Left half of a toy puppy's body; it meets a right half at the middle plane. Places are (rearward, up from the floor); "out" is from that plane.
- Hips (-10.5, 39.5), (20, 43): 9 mm journals, flange to 14.3 out, leg from 19 out; 90 N sideways, 39 mm below.
- Neck: 17.4 mm, leaning 18° forward about (-14.5, 69.5), collar seat 18 below; 4.15 mm cross-hole at (-7.4, 47.6).
- Gearbox: 3 mm peg (23.3, 52), 9.7 to 12.1 out; drum top 55.1 high at 7.1.
- Battery box: 1.2 mm fin at -1.5, 4 mm tab at 35, both 14 out, tops 38.2 high.
- Belly door: -11 to 38.5, 12 out, 8 mm tongue round -14.6.
- Slide switch 8.5 across × 3.7 × 3.5 high, underside at (41.5, 27); its 2 × 1.5 mm lever reaches 4 down through the belly and slides 2 across.
- Rump: 40 mm circle about (56.5, 54.5), 43 mm lip inside.
- 2 mm tapping screws from the right: (-18.4, 45.7), (31.5, 55), (46, 33.5); the last two pass 4.35 mm rump holes.
- 100,000 a year.

Everything this half holds points sideways, so it is injection moulded in ABS and drawn square to the seam, with no slides. The skin is 1.5 mm thick and rounded, 18.5 mm deep at its widest.

The hips matter most. Each is a 12 mm ring from 14.4 to 18.9 mm out, with a 9.15 mm bore. That gives the journal 4.5 mm of length, and the ring's two faces resist the sideways pull on the foot. Webs tie the front ring to the neck peg and the rear ring to the gearbox socket, and run on to the back.

The neck peg is 4 mm and cored, and a thick web above it bears a push on the side of the head. Slotted ribs grip the battery box's fin and tab and the switch. One rib keeps the gearbox's drum down, and a post stands just ahead of the rump's lip. The screws bite in 4.2 mm bosses, and a 0.7 mm lip lines up the seam.

The part in FreeCAD (millimetres):

```python
"""Left torso."""

import FreeCAD as App
import Part
from FreeCAD import Vector
from math import atan2, cos, degrees, dist, pi, radians, sin, sqrt, tan

WALL = 1.5  # head, torso and door
THIN = 1.2  # gearbox, cell box
DRAFT = 1.5  # skins, and openings at a seam
RIB, RIB_DRAFT = 1.1, 0.7  # behind a skin
GAP = 0.15  # between a moulding and its seat
LIP_H, LIP_W = 0.7, 0.65  # stepped joint of two shells
PILOT = 1.6
BOSS_D, WELL_D, SLEEVE = 4.2, 6.4, 0.95
TORSO = [(-23, 40, 40, 40, 0), (-21, 33, 40, 48, 11.5), (-16, 26, 40, 55.5, 17), (-8, 23, 41, 59, 18.5), (3, 21.5, 41, 58, 18.5),
         (14, 23.5, 41, 59, 18.5), (25, 24, 41, 59, 18.5), (36, 23.5, 40, 57, 17), (46, 25.5, 39, 50.5, 12.5), (53.5, 38, 38, 38, 0)]
TORSO_FULL = 2.8
CAP_AT, CAP_R = (56.5, 54.5), 20  # the black rump, a circle seen from the side
CAP_LIP = 1.5
LEAN = 18
NOD_AT = (-14.5, 69.5)
DECK = -18
HIPS = {"front": (-10.5, 39.5), "rear": (20, 43)}
RUN = 0.15
JOURNAL_D = 9
HUB_D = 12
HIP_DRAFT = 0.5
HIP_FACE = 14.4
HIP_PAD = 18.9
MODULE = 0.4
SHIFT = 0.4
PINION, WHEELS = 8, (30, 32, 33)
CENTRES = [MODULE * (PINION + teeth) / 2 for teeth in WHEELS]
CRANK_AT = (7.1, 46.7)
SECOND_AT = (CRANK_AT[0] + CENTRES[2], CRANK_AT[1])
FIRST_AT = (SECOND_AT[0] + CENTRES[1], CRANK_AT[1])
MOTOR_L = 15
MOTOR_FACE = 2.9
CASE_FACE = 6.6
COVER_DOME = 8.5
CASE_PEG_AT = (FIRST_AT[0], 52)
CASE_PEG_D = 3
GEAR_ROOM = 0.4  # round the teeth
CELL_L = 44.3
CELL_Z = 31.7
CONTACT_T = 0.3
DIMPLE_H = 0.7
CELL_SPRING = {"wire": 0.35, "outer": 4, "active_coils": 4, "free_length": 7, "fitted_length": 3}  # inside the cell's 4.3 terminal
BAY_FRONT = -10.3
BAY_ROOF = 37
BAY_REAR = BAY_FRONT + 2 * CONTACT_T + DIMPLE_H + CELL_L + CELL_SPRING["fitted_length"]
BOX_TOP = BAY_ROOF + THIN
BOX_FIN_X, BOX_TAB_X, BOX_SEAT, BOX_REACH = -1.5, 35, 12.35, 14  # fins and tabs that the torso grips: places, its inner edge, their ends
DOOR_X, DOOR_HALF, DOOR_CORNER, DOOR_TONGUE = (-11, 38.5), 12, 3, 8
DOOR_SCREW_X = -14.6
POWER_AT, POWER_SIZE, POWER_LEVER, POWER_TRAVEL = (41.5, 27), (8.5, 3.7, 3.5), (2, 1.5, 4), 2  # slide switch under the rump
TORSO_SCREWS = [((-18.4, 45.7), 9.5), ((31.5, 55), 9), ((46, 33.5), 9)]  # from the right; place and depth of the pilot
CAP_STOP_ANGLE = 205  # a post just ahead of the rump's lip; the right half's also backs the motor
NECK_FOOT_D = 17.4
NECK_BORE = 13.8
NECK_PEG_UP = -23
NECK_PEG_D = 4
LEANING = App.Placement(Vector(*NOD_AT, 0), App.Rotation(Vector(0, 0, 1), LEAN))


def slope(angle):
    return tan(radians(angle))


def rod(at, d, z0, z1, draft=RIB_DRAFT):
    """A round boss or hole, d across at z0, that widens toward z1."""
    start, length = Vector(*at, z0), abs(z1 - z0)
    way = Vector(0, 0, 1 if z1 > z0 else -1)
    if draft:
        return Part.makeCone(d / 2, d / 2 + length * slope(draft), length, start, way)
    return Part.makeCylinder(d / 2, length, start, way)


def rib(xs, ys, z0, z1, draft=RIB_DRAFT):
    """A rectangular rib or pocket, xs by ys at z0, that widens toward z1."""
    (x0, x1), (y0, y1), g = sorted(xs), sorted(ys), abs(z1 - z0) * slope(draft)
    ends = []
    for e, z in ((0, z0), (g, z1)):
        corners = [Vector(x0 - e, y0 - e, z), Vector(x1 + e, y0 - e, z), Vector(x1 + e, y1 + e, z), Vector(x0 - e, y1 + e, z)]
        ends.append(Part.makePolygon(corners + corners[:1]))
    return Part.makeLoft(ends, True, True)


def about(middle, size):
    return middle - size / 2, middle + size / 2


def lead_in(at, d, z, way, size=0.3):
    """The chamfer at the mouth of a hole that runs from z along way."""
    return rod(at, d - 0.2, z + way * (size + 0.1), z - way * 0.1, 45)


def pilot(at, mouth, floor):
    """The drafted hole of a tapping screw, with its lead-in."""
    hole = rod(at, PILOT - 2 * abs(floor - mouth) * slope(RIB_DRAFT), floor, mouth)
    return hole.fuse(lead_in(at, PILOT, mouth, 1 if floor > mouth else -1))


def polar(at, radius, angle):
    return at[0] + radius * cos(radians(angle)), at[1] + radius * sin(radians(angle))


def web(a, b, z0, z1, thick=RIB):
    """A rib from one place to another."""
    turn = App.Rotation(Vector(0, 0, 1), degrees(atan2(b[1] - a[1], b[0] - a[0])))
    return rib((0, dist(a, b)), about(0, thick), z0, z1).transformed(App.Placement(Vector(*a, 0), turn).toMatrix())


def curve(xs, ys):
    """The fair curve through the given values, as a function."""
    steps = [b - a for a, b in zip(xs, xs[1:])]
    rises = [(b - a) / h for a, b, h in zip(ys, ys[1:], steps)]
    bends = [0.0] * len(xs)
    for _ in range(30):
        for i in range(1, len(steps)):
            bends[i] = (6 * (rises[i] - rises[i - 1]) - steps[i - 1] * bends[i - 1] - steps[i] * bends[i + 1]) / (2 * (steps[i - 1] + steps[i]))

    def at(x):
        i = min(max(sum(known <= x for known in xs) - 1, 0), len(steps) - 1)
        t = (x - xs[i]) / steps[i]
        return ys[i] + t * steps[i] * rises[i] + steps[i] ** 2 / 6 * (((1 - t) ** 3 - (1 - t)) * bends[i] + (t ** 3 - t) * bends[i + 1])
    return at


def profile(rows):
    """Rows (along, low, crest, high, depth) as a function of the first; the first and last are round tips."""
    along, low, crest, high, depth = zip(*rows)
    middle = curve(along, crest)
    squares = [curve(along, [(a - b) ** 2 for a, b in zip(*pair)]) for pair in ((crest, low), (high, crest), (depth, [0] * len(rows)))]

    def at(s):
        below, over, deep = (sqrt(max(square(s), 0)) for square in squares)
        return s, middle(s) - below, middle(s), middle(s) + over, deep
    return at


def shrunk(rows, wall):
    """The rows of the room that lies one wall inside."""
    at, ball = profile(rows), [(wall * sin(k * pi / 24), wall * cos(k * pi / 24)) for k in range(-12, 13)]
    first, last = rows[0][0] + wall, rows[-1][0] - wall
    inner = [(s, max(at(s + d)[1] + e for d, e in ball), crest, min(at(s + d)[3] - e for d, e in ball), min(at(s + d)[4] - e for d, e in ball))
             for s, _, crest, _, _ in rows if first + 0.3 < s < last - 0.3]
    return [(first, *[at(first)[2]] * 3, 0), *inner, (last, *[at(last)[2]] * 3, 0)]


def arch(row, full):
    """One section, as (across, depth) from the high edge over the crest to the low edge. full: 2 an ellipse, 3 nearly square."""
    _, low, crest, high, depth = row
    lean, points = min(slope(DRAFT) * abs(depth), 0.2 * (high - low)), []
    for k in range(25):
        c, h = cos(k * pi / 24), sin(k * pi / 24) * (0 < k < 24)
        size = (abs(c) ** full + h ** full) ** (1 / full)
        c, h = c / size, h / size
        points.append((crest + c * ((high - crest if c > 0 else crest - low) - lean * h), depth * h))
    return points


def spline(points, **options):
    """A wire of one smooth curve through points."""
    smooth = Part.BSplineCurve()
    smooth.interpolate(Points=points, **options)
    return Part.Wire([smooth.toShape()])


def lofted(sections):
    """A fair skin over sections of points, from tip to tip, shut by a flat face."""
    wires = [spline(points, Parameters=[float(k) for k in range(len(points))]) for points in sections[1:-1]]
    skin = Part.makeLoft([Part.Vertex(sections[0][0]), *wires, Part.Vertex(sections[-1][0])], False, False, False, 8).Faces[0]
    flat = Part.Face(Part.Wire([edge for edge in skin.Edges if edge.Length > 0.01]))
    u0, u1, v0, v1 = skin.ParameterRange
    if skin.normalAt((u0 + u1) / 2, (v0 + v1) / 2).z * flat.normalAt(0, 0).z > 0:
        flat.reverse()  # both faces look outward
    return Part.Solid(Part.Shell([skin, flat]))


def body(rows, full, wall=0.0):
    """A smooth half body through rows, flat side down; with wall, the room inside it."""
    rows = shrunk(rows, wall) if wall else rows
    at = profile(rows)
    middle, half = (rows[0][0] + rows[-1][0]) / 2, (rows[-1][0] - rows[0][0]) / 2

    def section(turn):
        row = at(middle - half * cos(turn))
        return [Vector(row[0] + slope(DRAFT) * abs(depth) * cos(turn), across, depth) for across, depth in arch(row, full)]
    turns = [k * pi / 150 for k in range(151)]
    stations = [section(turn) for turn in turns]
    run = [0.0]
    for a, b in zip(stations, stations[1:]):
        run.append(run[-1] + sum((q - p).Length for p, q in zip(a, b)))
    even = curve(run, turns)
    tips = [[Vector(row[0], row[2], 0)] for row in (rows[0], rows[-1])]
    return lofted([tips[0], *(section(even(run[-1] * k / 30)) for k in range(1, 30)), tips[1]])


def rim(half, out):
    """The outline of a half body on its parting face, moved outward."""
    wire = [face for face in half.Faces if isinstance(face.Surface, Part.Plane)][0].OuterWire
    spots, middle = wire.discretize(Number=91)[:90], wire.CenterOfMass
    ways = [(after - before).normalize() for before, after in zip(spots[-1:] + spots, spots[1:] + spots[:1])]
    turn = 1 if (spots[0] - middle).cross(ways[0]).z > 0 else -1
    return spline([p + Vector(t.y, -t.x, 0) * (out * turn) for p, t in zip(spots, ways)], PeriodicFlag=True)


def breaks(room, screws, length):
    """Where the stepped joint stops for a screw's boss."""
    outline = rim(room, 0)
    nearest = [outline.distToShape(Part.Vertex(Vector(*at, 0)))[1][0][0] for at, _ in screws]
    return [rod((p.x, p.y), length, -2, 2, 0) for p in nearest]


def lip(room, screws):
    """The tongue that stands on one shell's rim."""
    outer, inner = (Part.Face(rim(room, out)).extrude(Vector(0, 0, -LIP_H)) for out in (LIP_W, 0.08))
    return outer.cut(inner).cut(breaks(room, screws, WELL_D + 0.4))


def torso_body(wall=0.0):
    return body(TORSO, TORSO_FULL, wall)


def over_deck(down=0):
    """All that stands above the flat on which the collar sits."""
    return rib((-30, 22), (DECK - down, 0), -2, 25, 1).transformed(LEANING.toMatrix())


def door_outline(grow=0.0):
    """The cell door's opening, upward from below; its ends lean so that the opening leaves the torso's moulds."""
    (front, rear), half, lean = DOOR_X, DOOR_HALF + grow, DOOR_HALF * slope(DRAFT)
    up = Vector(0, CELL_Z + 1 - 15, 0)
    corners = [Vector(x, 15, z) for x, z in (
        (front - grow, 0), (front - grow + lean, -half), (rear + grow - lean, -half),
        (rear + grow, 0), (rear + grow - lean, half), (front - grow + lean, half))]
    door = Part.Face(Part.makePolygon(corners + corners[:1])).extrude(up)
    door = door.makeFillet(DOOR_CORNER + grow, [e for e in door.Edges if abs(e.CenterOfMass.z) > 1 and 16 < e.CenterOfMass.y < CELL_Z])
    # the tongue's round end; its other end lies within the door
    x0, x1, r = DOOR_SCREW_X, DOOR_SCREW_X + DOOR_TONGUE, DOOR_TONGUE / 2 + grow
    a, b, c, d = Vector(x0, 15, -r), Vector(x0, 15, r), Vector(x1, 15, r), Vector(x1, 15, -r)
    tongue = Part.Wire([Part.Arc(a, Vector(x0 - r, 15, 0), b).toShape(), Part.makeLine(b, c), Part.makeLine(c, d), Part.makeLine(d, a)])
    return door.fuse(Part.Face(tongue).extrude(up)).removeSplitter()


def torso_openings():
    """Neck, rump, door and switch: the openings that cross the seam."""
    neck = Part.makeCylinder(NECK_FOOT_D / 2 + GAP, 2.5 - DECK, Vector(0, DECK - 2.5, 0), Vector(0, 1, 0))
    return [neck.transformed(LEANING.toMatrix()),
            rod(CAP_AT, 2 * CAP_R - 0.4, 20, -3),
            door_outline(GAP),
            rib(about(POWER_AT[0], POWER_LEVER[1] + 1), (18, POWER_AT[1] - 0.3), (POWER_LEVER[0] + POWER_TRAVEL + 1) / 2, -2, DRAFT)]


def torso_ribs():
    """Ribs that hold the cell box and the slide switch, and keep the gearbox's drum down."""
    x, face, (length, width, height) = *POWER_AT, POWER_SIZE
    top = CRANK_AT[1] + case_radius(WHEELS[2]) + THIN
    ribs = rib(about(BOX_FIN_X, 3 * THIN + 2 * GAP), (CELL_Z - THIN, BAY_ROOF - 1.5), BOX_SEAT, 20)
    ribs = ribs.cut(rib(about(BOX_FIN_X, THIN + GAP), (CELL_Z, BAY_ROOF), 20, BOX_SEAT - 1))
    ribs = ribs.fuse(rib(about(BOX_TAB_X, RIB), (20, BOX_TOP + THIN), BOX_SEAT, 20))
    ribs = ribs.cut(rib(about(BOX_TAB_X, 3), (BAY_ROOF - 0.05, BOX_TOP + 0.05), BOX_REACH + 0.1, BOX_SEAT - 1))
    ribs = ribs.fuse(rib(about(x, RIB), (20, face + height + THIN), 3, 20))
    ribs = ribs.fuse(rib((BAY_REAR + THIN + 0.3, x + width / 2 + THIN), about(face + height / 2, RIB), 3, 20))
    ribs = ribs.cut(rib(about(x, width + 0.1), (face - 0.05, face + height + 0.05), length / 2 + 0.1, 0, 0))
    ribs = ribs.fuse(rib(about(CRANK_AT[0], RIB), (top + GAP + 0.1, 60), 0, 20))
    return ribs.fuse(rib(about(CRANK_AT[0], RIB), (top - THIN, 60), CASE_FACE + THIN + GAP, 20))


NECK_PEG_AT = polar(NOD_AT, NECK_PEG_UP, 90 + LEAN)


def torso_brackets():
    """The hips' rings, the peg for the neck and the socket for the gearbox, webbed to each other and to the back."""
    mouth, bore = COVER_DOME + THIN + 0.1, CASE_PEG_D + GAP
    front, rear = (rod(at, HUB_D, HIP_FACE, 20) for at in HIPS.values())
    brackets = front.fuse([
        rear,
        rod(NECK_PEG_AT, NECK_PEG_D, NECK_BORE / 2 + 0.1, 20),
        rod(CASE_PEG_AT, bore + 2 * SLEEVE, mouth, 20)])
    for at, end in ((NECK_PEG_AT, "front"), (CASE_PEG_AT, "rear")):
        brackets = brackets.fuse(web(at, HIPS[end], HIP_FACE + 0.3, 20, NECK_PEG_D - 1))
    brackets = brackets.fuse(web(CASE_PEG_AT, polar(CASE_PEG_AT, 7, 90), mouth + 0.5, 20))
    brackets = brackets.fuse(web(NECK_PEG_AT, polar(NECK_PEG_AT, 5, 90 + LEAN), NECK_FOOT_D / 2 + 0.2, 20, 2 * WALL))  # bears a push on the side of the head
    for at, d, start in ((NECK_PEG_AT, NECK_PEG_D - 2 * THIN, NECK_BORE / 2), (CASE_PEG_AT, bore, mouth)):
        brackets = brackets.cut(rod(at, d, start, 21, -RIB_DRAFT))
    return brackets.cut(lead_in(CASE_PEG_AT, bore, mouth, 1, 0.2))


def tip_radius(teeth):
    return MODULE * (teeth / 2 + (SHIFT + 0.9 if teeth == PINION else 1 - SHIFT))


def case_radius(teeth):
    return tip_radius(teeth) + GEAR_ROOM


room, screws = torso_body(WALL), [at for at, _ in TORSO_SCREWS]
hollow = room.cut(over_deck(WALL))
hollow = hollow.cut(torso_brackets())
hollow = hollow.cut([rod(at, BOSS_D, 0, 20) for at in screws])
hollow = hollow.cut(rod(polar(CAP_AT, CAP_R + CAP_LIP + 1.4, CAP_STOP_ANGLE), 2.4, MOTOR_L - MOTOR_FACE + 0.1, 20))
hollow = hollow.cut(torso_ribs())

half = torso_body().fuse([rod(at, HUB_D, HIP_PAD, HIP_FACE + 1) for at in HIPS.values()])
half = half.cut(hollow)
half = half.fuse(lip(room, TORSO_SCREWS[:2]).cut(over_deck(WALL + 0.3)))
half = half.cut([pilot(at, 0, depth) for at, depth in TORSO_SCREWS])
half = half.cut(over_deck())
for opening in torso_openings():
    half = half.cut(opening)
half = half.cut([rod(at, JOURNAL_D + RUN, HIP_FACE, 20, -HIP_DRAFT) for at in HIPS.values()])
half = half.cut([lead_in(at, JOURNAL_D + RUN, HIP_FACE, 1) for at in HIPS.values()])

result = half.removeSplitter()
Part.show(result)
```
